- Job: lead four motor leads into the hollow roll joint of a welding robot's forearm, and keep them off the parts that spin there. 200 a year.
- Datum: the joint's axis; x runs forward from above the elbow's pivot, z up.
- It stands still on the elbow: flat seat at z = -84, with M5 threads at x = 20, y = -44 and -24.
- Spinning round it: a 54 mm bore from x = 53 to 110, then 48 mm to 173. The forearm's 46.5 mm bore, x = 175 to 198, turns ±180° and can steady its front end.
- Inside it: a 28 mm cable liner that turns with the forearm. Its rear end, at x = 40, needs carrying on the axis.
- Leads: 5 to 6.5 mm thick, coming up from below, inside bend radius 15 mm or more. They must be held before they enter.
- A wire feeder's body ends at x = 14 above z = -70. Only its 38 mm torch socket, on the axis, and two ports at y = -74 reach x = 24. A belt cover with a 52 mm hole begins at x = 48 and draws back 8 mm to come off.

Inside the joint the spinning bore narrows to 48 mm, and the liner is 28. A tube of 46 mm outside and 43 inside runs 1 mm clear of that bore, and leaves a 7.5 mm ring for leads of 6.5.

PA12 printed from powder lets tube, entry, bracket and liner support be one piece without tools, and it is kind to the leads' jackets.

- The rear mouth is a bell of 16.5 mm radius, above the 15 that the leads need.
- The bracket is a 4 mm web with a 4 mm rim, 13 mm deep. It ends at x = 39.5, so the belt cover can still draw back to 40.
- Its foot is 6 mm thick, with 6.6 mm holes for the M5 screws, so the tube can be centred sideways in the forearm's bore before they are tightened. Its height comes from the print and the seat; where that is off by more than the 0.25 mm of play, the foot is shimmed or filed.
- Inside, a 20 mm long cradle of 28.5 mm bore carries the liner. It is open over 100° below, where the leads pass.
- Two slots in the web take a cable tie that holds the leads side by side.
- The front end reaches x = 200, 2 mm past the forearm's bore, so it runs 23 mm deep in the forearm with 0.25 mm of play all round.

The model, in CadQuery:

```python
"""J4 guide tube. Here z counts from the elbow's pivot, so the joint's axis lies at z = 190."""

import math
import cadquery as cq

CLEAR = {3: 3.4, 4: 4.5, 5: 5.5, 6: 6.6, 8: 9, 10: 11, 12: 13.5, 16: 18}  # ISO 273, medium; M16 has 0.5 more
ELBOW_RISE = 190
J4_TUBE, J4_TUBE_X, J4_TUBE_PLAY, BELL_R = (46, 43), (26.5, 200), 0.5, 16.5  # stands still in J4's spinning bore; the wrist's leads enter over its bell
STAY_T, STAY_SEAT_Z, STAY_FOOT_T, STAY_SCREWS = 13, 106, 6, [(20, -44), (20, -24)]  # carries that tube on the elbow's neck
LINER = (28, 25)
CRADLE_L = 20
WRIST_LEADS = {"J5 encoder": (5, -33), "J5 power": (6.5, -12), "J6 power": (6.5, 12), "J6 encoder": (5, 33)}  # diameter, and angle from below in the ring between tube and liner
TIE_W = 4.8
TIE_T = 1.3
REAR_TIE_Z = 146

LEAD_R = (J4_TUBE[1] + LINER[0]) / 4
LEADS_HALF = max(LEAD_R * math.sin(math.radians(angle)) + d / 2 for d, angle in WRIST_LEADS.values())
STAY_WALL = 4

(od, bore_d), (back, end), (x, left), (_, right) = J4_TUBE, J4_TUBE_X, *STAY_SCREWS
front, low, cradle, bell = back + STAY_T, STAY_SEAT_Z + STAY_FOOT_T, back + BELL_R + 1, bore_d + 2 * BELL_R + 2
stay = [(left - 8, low), (LEADS_HALF + 8, low), (LEADS_HALF + 8, ELBOW_RISE), (-bore_d / 2, ELBOW_RISE)]

pocket = (
    cq.Workplane("YZ", origin=(back + STAY_WALL, 0, 0))
    .polyline(stay).close()
    .offset2D(-STAY_WALL)
    .extrude(STAY_T - STAY_WALL)
    .edges("|X").fillet(3)
)
foot = (
    cq.Workplane("XY", origin=(0, 0, STAY_SEAT_Z))
    .moveTo((x - 7 + front) / 2, (left + right) / 2)
    .rect(front - x + 7, right - left + 16)
    .pushPoints(STAY_SCREWS)
    .circle(CLEAR[6] / 2)
    .extrude(STAY_FOOT_T)
)
barrel = (
    cq.Workplane("XY", origin=(0, 0, ELBOW_RISE))
    .polyline([
        (back, 0), (back, bell / 2), (back + 3, bell / 2), (back + 4, bell / 2 - 7), (front, od / 2 + 2),
        (front, od / 2), (end - 1, od / 2), (end, od / 2 - 0.3), (end, 0),
    ])
    .close()
    .revolve(360, (0, 0, 0), (1, 0, 0))
)

bell_mid = BELL_R * (1 - math.sqrt(0.5))
flare = math.atan2(0.4, 3)  # the bore widens over its last 3 mm
blend = 10 * math.tan(flare / 2)
bore = (
    cq.Workplane("XY", origin=(0, 0, ELBOW_RISE))
    .moveTo(back, 0)
    .lineTo(back, bore_d / 2 + BELL_R)
    .threePointArc((back + bell_mid, bore_d / 2 + bell_mid), (back + BELL_R, bore_d / 2))
    .lineTo(end - 3 - blend, bore_d / 2)
    .tangentArcPoint((end - 3 + blend * math.cos(flare), bore_d / 2 + blend * math.sin(flare)), relative=False)
    .lineTo(end, bore_d / 2 + 0.4)
    .lineTo(end, 0)
    .close()
    .revolve(360, (0, 0, 0), (1, 0, 0))
)

# carries the liner's rear end
cradle_plane = cq.Workplane("YZ", origin=(cradle, 0, ELBOW_RISE))
gap = cradle_plane.moveTo(0, 0).polarLineTo(od, -140).polarLineTo(od, -40).close().extrude(CRADLE_L)
liner_seat = (
    cradle_plane
    .circle((od + bore_d) / 4)  # ends within the tube's wall
    .circle((LINER[0] + J4_TUBE_PLAY) / 2)
    .extrude(CRADLE_L)
    .cut(gap)
)

# slots for the tie
slots = (
    cq.Workplane("YZ", origin=(back, 0, REAR_TIE_Z))
    .pushPoints([(way * (LEADS_HALF + (TIE_T + 1) / 2), 0) for way in (1, -1)])
    .rect(TIE_T + 1, TIE_W + 1)
    .extrude(STAY_T)
)

# its front end runs in the forearm
tube = (
    cq.Workplane("YZ", origin=(back, 0, 0))
    .polyline(stay).close()
    .extrude(STAY_T)
    .cut(pocket)
    .union(foot)
    .union(barrel)
    .cut(bore)
    .union(liner_seat)
    .cut(slots)
)

result = tube
```
